Each of a survey boat's two motors needs a bracket to its bed. Datum: the motor's axis at its front face, from which the shaft points aft.

The face has two M3 threads, 19 mm apart across, and a round boss of 7.7 mm diameter, 1.5 mm high. From 6 mm ahead of the face, the motor wears a water jacket of 33.4 mm diameter. From 9 mm aft of the face, a coupling of 12 mm diameter turns on the shaft.

The bed offers a flat seat 12 mm below the axis and parallel to it, from 2 to 20 mm aft of the face. It has two M3 threads, 13 mm aft and 9 mm to each side of the axis.

Motor and jacket weigh about 110 g, and the peak torque is 0.105 N m, both ways. The propeller's thrust is taken elsewhere. Damp, salty air. Six a year.

The jacket's radius is 16.7 mm, but the seat lies only 12 mm below the axis, so a foot under the motor would foul it. The foot therefore folds aft, under the coupling. Its upper face is 10 mm below the axis, which leaves 4 mm to the coupling.

The loads are small. The torque puts 105 / 18 = 6 N on each foot screw, and the motor's weight bends the upright with about 1.1 N x 20 mm = 22 N mm. Over a 30 x 2 mm section that is 1 MPa, so 2 mm sheet leaves ample reserve for rough handling.

That makes it a flat blank, cut by laser and folded once. 5052-H32 folds without cracking at an inside radius equal to its thickness, and is anodised against the salt.

An 8 mm hole locates the motor's boss, and 3.4 mm holes take the screws. The upper corners are rounded to 8 mm.

The part in CadQuery (millimetres):

```python
"""Motor mount. The motor bears on z = 0; its face has two M3 holes 19 mm apart."""

import cadquery as cq

MOTOR_HOLES = 19
MOUNT_T, MOUNT_W, MOUNT_TOP, MOUNT_DROP, MOUNT_FOOT, MOUNT_HOLE, MOUNT_SCREW = 2, 30, 13, 12, 20, 8, (9, 13)
SIDES = (-1, 1)

t = MOUNT_T
mount = (
    cq.Workplane("YZ")
    .moveTo(MOUNT_TOP, 0)
    .lineTo(2 * t - MOUNT_DROP, 0)
    .tangentArcPoint((-MOUNT_DROP, -2 * t), relative=False)
    .lineTo(-MOUNT_DROP, -MOUNT_FOOT)
    .lineTo(t - MOUNT_DROP, -MOUNT_FOOT)
    .lineTo(t - MOUNT_DROP, -2 * t)
    .tangentArcPoint((2 * t - MOUNT_DROP, -t), relative=False)
    .lineTo(MOUNT_TOP, -t)
    .close()
    .extrude(MOUNT_W / 2, both=True)
    .edges("|Z").edges(">Y").fillet(8)
)
mount = (
    mount.copyWorkplane(cq.Workplane("XY"))
    .hole(MOUNT_HOLE)
    .pushPoints([(side * MOTOR_HOLES / 2, 0) for side in SIDES])
    .hole(2 * 1.7)
    .copyWorkplane(cq.Workplane("XZ", origin=(0, -MOUNT_DROP, 0)))
    .pushPoints([(side * MOUNT_SCREW[0], -MOUNT_SCREW[1]) for side in SIDES])
    .hole(2 * 1.7)
)

result = mount
```
